Front end of a small motor, between gearhead and frame. Datum: its front face; mm to the rear; angles from horizontal toward the floor.
- Gearhead plate: pilot 71.97 across, 3 high; O-ring 44 × 2 against this part
- Gearhead screws: M4 on an 80 circle, on the diagonals, reaching 7.4 deep; guide dowels, 3 across, on 78 at 22.5° and 202.5°, reaching 9.1
- Rotor: bearing 10 × 26 × 8 with its front face at 10; lip seal 10 × 20 × 5 ahead of it; pinion 8.25 across
- Frame: begins at 15.5, 83 outside, socket 79 × 3
- Four M3 tie screws on 70.5 at 0°, 90°, 180°, 270°, heads in front; a 3 mm clocking pin at 67.5°
- End turns: from 10.5, radii 18.6 to 30; the film round them starts at 9.5
- Bearing load 55 N across, 25 N forward
- 3,000 a year

Bearing hub, screw bosses and a hollow for the end turns make this an A380 die casting, with at least 0.5 mm of stock on its turned fits.

Rotor and stator share a small air gap, so the 78.97 mm frame pilot and the bearing and seal seats are turned in one chucking. The bearing sits in a 31 mm hub that reaches back inside the end turns and costs no extra length. Half a millimetre between seal and bearing keeps the turning inner ring free.

The web is 3 mm thick, with four ribs 2 mm high that still clear the windings by over 2 mm. In front, a 72 mm socket, 3.3 mm deep, centres the gearhead; the dowels therefore get loose 3.2 mm holes and only guide and clock. Tie-screw heads sink in 6.2 mm recesses, below the socket's floor. M4 threads 8.5 mm deep take the gearhead's screws.

CAD program (build123d, mm):

```python
"""Front shield."""

from math import cos, radians, sin, tan
from build123d import *

LEAD_IN = 0.5
EDGE = 0.3
PILOT_PLAY = 0.03
STOCK = 0.5  # on the machined faces of die castings
CAST_WALL = 3
CAST_R = 1.5
ROOT_R = 0.5  # at the roots of bosses and ribs
DRAFT = 2
RIB = 2.5
CLEARANCE = {2.5: 2.9, 3: 3.4, 4: 4.5}
PITCH = {2.5: 0.45, 3: 0.5, 4: 0.7}
CASE_D = 88
CASE_PCD = 80
CORNER_ANGLES = (45, 135, 225, 315)
DOWEL_D = 3
DOWEL_PCD = 78
DOWEL_ANGLES = (22.5, 202.5)
DOWEL_SEAT, DOWEL_IN_SHIELD = 7, 9.5  # depths of the holes
DOWEL_GRIP = DOWEL_PLAY = 0.02
GUIDE_HOLE = 3.2  # where a dowel only guides and clocks, and a pilot centres
PLATE_PILOT_D = 72
PLATE_PILOT_H = 3
SHIELD_BAND, SHIELD_L, SHIELD_STEP_D = 10.5, 15.5, 84.5
SHIELD_HUB_D, SHIELD_HUB_END, SHIELD_HOLE, SHIELD_SEAT, SHIELD_RIB_H = 31, 19, 13, 10, 2
SHIELD_RECESS = PLATE_PILOT_H + EDGE
SEAM_R = 0.8
PILOT_D = 79
PILOT_H = 2.7
LIP_BORE = 75
TIE_SCREW = 3
TIE_PCD = 70.5
TIE_SEAT = 7.5
TIE_RECESS = 6.2
TIE_ANGLES = (0, 90, 180, 270)
CLOCK_ANGLE = 67.5  # of the pins that clock shield and bell to a fifth notch in the stator
TIE_BOSS_D, CASE_BOSS_D = 6.5, 8
CASE_THREAD = 8.5
FRONT_BEARING = (10, 26, 8)
SEAL = (10, 20, 5)
SEAL_ROOM = 0.5  # between the lip seal's back and the bearing's turning inner ring
SEAL_SEAT = SHIELD_SEAT - SEAL[2] - SEAL_ROOM


def polar(radius, angle):
    return radius * cos(radians(angle)), radius * sin(radians(angle))


def circle_of(diameter, angles, z=0):
    """Points on a pitch circle."""
    return [(*polar(diameter / 2, angle), z) for angle in angles]


def lean(depth, angle=DRAFT):
    """How far a drafted wall leans over its depth."""
    return depth * tan(radians(angle))


def outline(corners, plane=Plane.XZ):
    """A face through corners (x, y) or (x, y, radius); on Plane.XZ they are the radius and z of a round piece."""
    with BuildSketch() as sketch:
        Polygon(*[corner[:2] for corner in corners], align=None)
        for x, y, radius in (corner for corner in corners if len(corner) == 3):
            fillet(sketch.vertices().sort_by_distance((x, y, 0))[0], radius)
    return plane * sketch.sketch


def drilled(steps, way=1, mouth=EDGE):
    """A hole from z = 0 through steps (diameter, depth), with a chamfered mouth and the drill's point."""
    r = steps[0][0] / 2
    corners, top = [(0, 0)] + [(r + mouth, 0)] * bool(mouth), mouth
    for d, depth in steps:
        corners += [(d / 2, top), (d / 2, depth)]
        top = depth
    corners.append((0, top + 0.3 * steps[-1][0]))
    with BuildPart() as hole:
        revolve(outline([(x, way * z) for x, z in corners]), Axis.Z)
    return hole.part


def tap_steps(size, depth):
    return [(size, depth), (size - PITCH[size], depth + 1.75 * PITCH[size])]


def ream_steps(diameter, depth):
    return [(diameter, depth), (round(diameter - 0.2, 1), depth + 1)]


def pin(diameter, length, way=1):
    """A drafted core pin that is of this diameter at z = 0."""
    with BuildPart() as core:
        revolve(outline([(0, 0), (diameter / 2, 0), (diameter / 2 - lean(length), way * length), (0, way * length)]), Axis.Z)
    return core.part


def boss(diameter, radius, reach, top, foot):
    """A drafted boss at this radius, drawn out into the wall or hub at radius reach."""
    with BuildPart() as lump:
        with BuildSketch(Plane.XY.offset(top)):
            with Locations(((radius + reach) / 2, 0)):
                SlotCenterToCenter(abs(reach - radius), diameter)
        extrude(amount=foot - top)
        draft(lump.faces().filter_by(Plane.XY, reverse=True), Plane.XY.offset(top), DRAFT if foot < top else -DRAFT)
    return lump.part


def creases(part, low, high):
    """The edges between two heights at which faces meet at an angle."""
    faces_at = {}
    for face in part.faces():
        for edge in face.edges().filter_by_position(Axis.Z, low, high):
            faces_at.setdefault(edge, []).append(face)
    return [edge for edge, (one, *other) in faces_at.items() if other and one.normal_at(edge @ 0.5).dot(other[0].normal_at(edge @ 0.5)) < 0.95]


def turned_to(angles):
    return Locations(*[Rot(0, 0, angle) for angle in angles])


PRESSED_DOWEL = ream_steps(DOWEL_D - DOWEL_GRIP, DOWEL_SEAT)
PILOT_R = (PILOT_D - PILOT_PLAY) / 2
SHIELD_BAND_SIDE = [(CASE_D / 2 - EDGE, 0), (CASE_D / 2, EDGE)]
SHIELD_REAR_SIDE = [(CASE_D / 2, SHIELD_BAND, SEAM_R), (SHIELD_STEP_D / 2, SHIELD_BAND, LEAD_IN), (SHIELD_STEP_D / 2, SHIELD_L, SEAM_R), (PILOT_R, SHIELD_L),
                    (PILOT_R, SHIELD_L + PILOT_H - LEAD_IN), (PILOT_R - LEAD_IN, SHIELD_L + PILOT_H)]
SHIELD_BORE = [(FRONT_BEARING[1] / 2 + LEAD_IN, SHIELD_HUB_END), (FRONT_BEARING[1] / 2, SHIELD_HUB_END - LEAD_IN), (FRONT_BEARING[1] / 2, SHIELD_SEAT),
               (SEAL[1] / 2 + EDGE, SHIELD_SEAT), (SEAL[1] / 2, SHIELD_SEAT - 2 * EDGE), (SEAL[1] / 2, SEAL_SEAT), (SHIELD_HOLE / 2, SEAL_SEAT), (SHIELD_HOLE / 2, SHIELD_RECESS)]
SHIELD_BOSS_END, SHIELD_PIN_END = SHIELD_BAND + 2, SHIELD_L + 2
SHIELD_SOCKET = [(PLATE_PILOT_D / 2 + LEAD_IN, 0), (PLATE_PILOT_D / 2, LEAD_IN), (PLATE_PILOT_D / 2, SHIELD_RECESS)]


def front_shield_casting():
    outer, step, pilot, lip, hub = CASE_D / 2 + STOCK, SHIELD_STEP_D / 2 + STOCK, PILOT_D / 2 + STOCK, LIP_BORE / 2, SHIELD_HUB_D / 2
    end, web, recess = SHIELD_L + PILOT_H + STOCK, SHIELD_RECESS + CAST_WALL, PLATE_PILOT_D / 2 - STOCK
    seat, seal = FRONT_BEARING[1] / 2 - STOCK, SEAL[1] / 2 - STOCK
    with BuildPart() as room:  # room for the front end turns
        revolve(outline([(lip, end), (lip - lean(end - web), web, CAST_R), (hub + lean(SHIELD_HUB_END - web), web, CAST_R), (hub, SHIELD_HUB_END),
                         (outer, SHIELD_HUB_END), (outer, end)]), Axis.Z)
        with turned_to(TIE_ANGLES):
            add(boss(TIE_RECESS + RIB, TIE_PCD / 2, lip + 1, TIE_SEAT + CAST_WALL, 0), mode=Mode.SUBTRACT)
        with turned_to(CORNER_ANGLES):
            add(boss(CASE_BOSS_D, CASE_PCD / 2, outer, SHIELD_BOSS_END, 0), mode=Mode.SUBTRACT)
            add(boss(RIB, hub - 1, lip, web + SHIELD_RIB_H, 0), mode=Mode.SUBTRACT)
        with turned_to(DOWEL_ANGLES):
            add(boss(TIE_BOSS_D, DOWEL_PCD / 2, outer, SHIELD_BOSS_END, 0), mode=Mode.SUBTRACT)
        with turned_to([CLOCK_ANGLE]):
            add(boss(TIE_BOSS_D, TIE_PCD / 2, lip + 1, SHIELD_PIN_END, 0), mode=Mode.SUBTRACT)
        fillet(creases(room.part, 0, end - 0.1), ROOT_R)
    with BuildPart() as shield:
        revolve(outline([(0, SHIELD_RECESS - STOCK), (recess - EDGE, SHIELD_RECESS - STOCK, SEAM_R), (recess, -STOCK), (outer + EDGE, -STOCK), (outer, SHIELD_BAND + STOCK),
                         (step + EDGE, SHIELD_BAND + STOCK, SEAM_R), (step, SHIELD_L + STOCK), (pilot + EDGE, SHIELD_L + STOCK, SEAM_R), (pilot, SHIELD_HUB_END),
                         (seat, SHIELD_HUB_END), (seat - STOCK, SHIELD_SEAT + STOCK, SEAM_R), (seal, SHIELD_SEAT + STOCK), (seal - STOCK, SEAL_SEAT + STOCK, SEAM_R),
                         (0, SEAL_SEAT + STOCK)]), Axis.Z)
        add(room.part, mode=Mode.SUBTRACT)
        with Locations(*circle_of(TIE_PCD, [*TIE_ANGLES, CLOCK_ANGLE], -STOCK)):
            add(pin(TIE_RECESS - STOCK, TIE_SEAT), mode=Mode.SUBTRACT)
        with Locations(*circle_of(CASE_PCD, CORNER_ANGLES, -STOCK)):
            add(pin(3, CASE_THREAD), mode=Mode.SUBTRACT)
    return shield.part


casting, end = front_shield_casting(), SHIELD_L + PILOT_H
with BuildPart() as shield:
    add(casting)
    revolve(outline([*SHIELD_BAND_SIDE, *SHIELD_REAR_SIDE, (SHIELD_HUB_D, end), (SHIELD_HUB_D, SHIELD_HUB_END), *SHIELD_BORE, *SHIELD_SOCKET[::-1]]),
            Axis.Z, mode=Mode.INTERSECT)
    with Locations(*circle_of(TIE_PCD, TIE_ANGLES)):
        add(drilled([(TIE_RECESS, TIE_SEAT), (CLEARANCE[TIE_SCREW], SHIELD_L)], mouth=0), mode=Mode.SUBTRACT)
    with Locations(*circle_of(CASE_PCD, CORNER_ANGLES)):
        add(drilled(tap_steps(4, CASE_THREAD)), mode=Mode.SUBTRACT)
    with Locations(*circle_of(DOWEL_PCD, DOWEL_ANGLES)):
        add(drilled([(GUIDE_HOLE, DOWEL_IN_SHIELD)], mouth=LEAD_IN), mode=Mode.SUBTRACT)
    with Locations(*circle_of(TIE_PCD, [CLOCK_ANGLE], SHIELD_PIN_END)):
        add(drilled(PRESSED_DOWEL, -1), mode=Mode.SUBTRACT)

result = shield.part
```
